We need the link between shoulder and elbow of a small robot's left arm, ten a year.

Put the origin on the lift axis, which runs along y, with y pointing outwards. Parked, the link lies towards -x.

The lift servo's horns face outwards at y ±19. Each is 20 mm across and has four M3 threads on a 14 mm circle. The horn at -19 is driven: 1.57 N m steady, 4.9 at stall. Between the horns stands the servo's body, 24.7 mm along x and 32 along y, up to z 10.2. It stays with the shoulder while the link turns round it.

The elbow axis is parallel, at x -58, z 29. Its servo stands upright, 24.7 mm along x and 32 along y, with a 1.5 mm ridge on either face, and its tail ends at z -6. It takes 2.2 mm tapping screws at x ±10.25 from its axis, at z 0 on the inner face and z -3.75 on the outer. The plugs are on its outer face.

A 5 mm trunk and a 2.3 mm lead run from axis to axis on the outer side, and the lift turns through 180°. Parked, the shoulder lies below z -13 and the forearm above z 14.7.

Between shoulder and forearm there are 27.7 mm, so the link is 24 mm high. It is a hollow bar, 87 mm long, with a fork at one end and a socket for the elbow servo at the other.

The fork's cheeks lie on both horns. At stall the driven horn's four screws share 4.9 N m at 7 mm radius, 175 N each. On the 2.5 mm floor under their heads that is 23 MPa, about half of what PA12 bears. The link is printed flat, so the fork's shape lies in the layers.

The inner cheek is 4.5 mm thick. The outer one is 16 mm, because the leads run in it: a 9 mm slot, open past the lift axis, lets them cross on the axis and bend without being pulled.

The servo drops 18 mm deep into its socket, onto a 6 mm floor, and four tapping screws hold its tail. The socket is open on the outer side for the plugs. Between fork and socket the bar is hollow, with 2 mm walls.

The model, in CadQuery:

```python
"""Left upper arm."""

import math
import cadquery as cq

WALL = 2.5
POCKET_PLAY, FACE_PLAY = 0.2, 0.1  # a side, round a bought unit, and at a servo's screwed faces
LEAD_IN = 0.5
M2_CLEAR, M2_HEAD = 2.4, 4.4
SERVO_TAIL = -35
SERVO_HALF = 12.35
SERVO_FACE = 16
SERVO_RIDGE = 17.5
RIDGE_HALF = 7
HORN_FACE = 19
HORN_CIRCLE = 14
HORN_FLOOR = 2.5
HORN_CLEAR = 3.2
CASE_Y, CASE_FAR = 10.25, {1: -29, -1: -32.75}  # case screws; the far pair differs on the two faces
CASE_SEAT = SERVO_FACE + 2  # where a case screw's head bears: two diameters of it enter the case
ARM_IN = -23.5
ARM_OUT = 35
FORK_DEPTH = 16.5
LIFT_X = 165
LIFT_Z = 128
ELBOW_X = 107
ELBOW_Z = 157
UPPER_ARM_HALF, UPPER_ARM_END = 12, -75
CABLE_WAY = (23.5, ARM_OUT - WALL)
CHEEK_OPEN = 6
SIDES = (-1, 1)


def span(half, middle=0):
    return middle - half, middle + half


def circle_points(d, count, start=0):
    turns = [math.radians(start + k * 360 / count) for k in range(count)]
    return [(d / 2 * math.cos(a), d / 2 * math.sin(a)) for a in turns]


def block(x, y, z):
    return cq.Workplane("XY", origin=(min(x), min(y), min(z))).box(
        abs(x[1] - x[0]), abs(y[1] - y[0]), abs(z[1] - z[0]), centered=False
    )


def pocket(part, x, y, z):
    """Cuts a square seat or window that opens upward, with a lead-in all round."""
    rim = (
        cq.Workplane("XY", origin=(sum(x) / 2, sum(y) / 2, max(z)))
        .rect(abs(x[1] - x[0]) + 2 * LEAD_IN, abs(y[1] - y[0]) + 2 * LEAD_IN)
        .extrude(-LEAD_IN, taper=45)
    )
    return part.cut(block(x, y, z)).cut(rim)


def screw_holes(part, points, seat, way, grip, clear, head, room):
    """The heads bear at y = seat and face way * y; room is the counterbore's depth."""
    seats = cq.Workplane("XZ", origin=(0, seat, 0)).pushPoints(points)
    shanks = seats.circle(clear / 2).extrude(way * grip)
    heads = seats.circle(head / 2).extrude(-way * room)
    return part.cut(shanks).cut(heads)


HORN_HOLES = circle_points(HORN_CIRCLE, 4, 45)


def make_left_upper_arm():
    """Lies back from the lift axis at its origin; the elbow servo stands in its far end."""
    x, z, half = ELBOW_X - LIFT_X, ELBOW_Z - LIFT_Z, UPPER_ARM_HALF

    # a bar with one end rounded, and its edges broken
    part = (
        block((UPPER_ARM_END, half), (ARM_IN, ARM_OUT), span(half))
        .edges("|Y and >X")
        .fillet(half - 0.05)
        .edges("<Y or >Y or <X")
        .fillet(0.8)
    )

    # the fork for the lift servo, its outer cheek slotted for the leads
    part = (
        part.cut(block((-FORK_DEPTH, 20), span(HORN_FACE), span(half)))
        .edges()
        .filter(lambda e: abs(abs(e.Center().y) - HORN_FACE) < 1e-6 and e.Center().x > 1 - FORK_DEPTH)
        .chamfer(LEAD_IN)
    )
    for way, reach in ((-1, 5), (1, ARM_OUT)):
        part = screw_holes(part, HORN_HOLES, way * (HORN_FACE + HORN_FLOOR), way, HORN_FLOOR, HORN_CLEAR, 6, reach)
    part = part.cut(cq.Workplane("XZ", origin=(0, -HORN_FACE, 0)).circle(2).extrude(5 + HORN_FLOOR))
    part = part.cut(block((-CHEEK_OPEN, 20), CABLE_WAY, span(half)))
    part = part.cut(block((0, -FORK_DEPTH - 3), CABLE_WAY, span(half - 2)))

    # the elbow servo's seat and case screws
    part = pocket(part, span(SERVO_HALF + POCKET_PLAY, x), span(SERVO_FACE + FACE_PLAY), (z + SERVO_TAIL, half))
    part = part.cut(block(span(RIDGE_HALF + POCKET_PLAY, x), span(SERVO_RIDGE + POCKET_PLAY), (z + SERVO_TAIL, half)))
    for face in SIDES:
        points = [(x + side * CASE_Y, z + CASE_FAR[face]) for side in SIDES]
        part = screw_holes(part, points, -face * CASE_SEAT, -face, WALL, M2_CLEAR, M2_HEAD, ARM_OUT)

    # hollow, cable way and room for the plugs
    part = part.cut(block((x + SERVO_HALF + 3, -FORK_DEPTH - 2), (ARM_IN + 2, ARM_OUT - 2), span(half - 2)))
    part = part.cut(block((x - RIDGE_HALF, -FORK_DEPTH - 2), (SERVO_RIDGE + 2, ARM_OUT - 2), (1, half - 2)))
    part = part.cut(block((x - RIDGE_HALF, -FORK_DEPTH - 2), CABLE_WAY, span(half - 2)))
    return pocket(part, span(SERVO_HALF + POCKET_PLAY, x), (SERVO_FACE, CABLE_WAY[1]), (1, half))


result = make_left_upper_arm()
```
